Dirty water and air leave a floor squeegee through a 100 × 22 mm slot in its steel beam, and this part gathers them into the suction hose. From the slot's centre on the beam's top face, the flat floor reaches 23 back and 57 forward, 120 wide. M5 threads sit 66 to each side, 4 forward. A foam gasket lies between, held to 1 mm by washers.

The hose slips over a 38 mm HDPE pipe whose axis passes 12 right, 21 forward and 30 up, leaning 35° forward. A carrier plate leaves an opening 154 wide that ends 58 forward, and charging contacts pass 53 above the beam. Suction is up to 16 kPa, with grit and alkaline detergent. Yearly need: 300.

HDPE stands the detergent and can be hot-gas welded to the pipe, which makes that joint airtight without a seal. At 300 a year a small injection mould is enough if it opens straight, so the part is a plain open-bottomed box with 3 mm walls and 1.5° draft. The leaning 38 mm hole is bored afterwards, which saves a slide in the mould.

The box is 114 × 72 mm and 29 high, so it covers the slot, stays on the beam's flat floor and passes under the contacts. Its top edges are rounded by 7 mm. Suction bends the roof most: 0.5 × 0.016 × 66² / 3² = 3.9 MPa, low for HDPE. Two ears, 3 mm thick, take the screws at 66 each side and end at 74, inside the carrier's opening.

The model, in CadQuery:

```python
"""Port. The origin lies 16 forward of the slot's centre and 110 below the beam's top face; x points right, y forward and z up."""

import math
import cadquery as cq

RIGHT = (1, 0, 0)
SIDES = (1, -1)  # right, left
DRAFT = 1.5
CLEAR = {3: 3.4, 4: 4.5, 5: 5.5, 6: 6.6, 8: 9, 10: 11}  # clearance holes, ISO 273 medium
BEAM_Z = 102
BEAM_T = 8
BEAM_TOP = BEAM_Z + BEAM_T
PORT_SCREWS = [(s * 66, -12) for s in SIDES]
PORT_Y = -16
PORT_FRONT = 39
STUB_AT = (12, 5, 140)
STUB_D = 38
STUB_LEAN = 35
STUB_IN = 18
PORT_Z = BEAM_TOP + 1


def sin(degrees):
    return math.sin(math.radians(degrees))


def cos(degrees):
    return math.cos(math.radians(degrees))


STUB = cq.Plane(STUB_AT, RIGHT, (0, sin(STUB_LEAN), cos(STUB_LEAN)))


def port_rim(t):
    return cq.Sketch().rect(2 * (57 - t), PORT_FRONT - PORT_Y + 17 - 2 * t).vertices().fillet(10 - t)


def port_body(t=0):
    """With t, the room inside a wall of that thickness."""
    body = (
        cq.Workplane("XY", origin=(0, (PORT_Y - 17 + PORT_FRONT) / 2, PORT_Z))
        .placeSketch(port_rim(t))
        .extrude(STUB_AT[2] - PORT_Z - t, taper=DRAFT)
        .faces(">Z")
        .edges()
        .fillet(7 - t)
    )
    if not t:
        flange = (
            cq.Workplane("XY", origin=(0, PORT_Y + 4.5, PORT_Z))
            .rect(148, 23)
            .extrude(3)
            .edges("|Z")
            .fillet(8)
        )
        body = body.union(flange)
    return body


def port_shell():
    screws = cq.Workplane("XY", origin=(0, 0, PORT_Z)).pushPoints(PORT_SCREWS).circle(CLEAR[5] / 2).extrude(3)
    return port_body().cut(port_body(3)).cut(screws)


stub = cq.Workplane(STUB).workplane(offset=-STUB_IN).circle(STUB_D / 2).extrude(2 * STUB_IN)

result = port_shell().cut(stub)
```
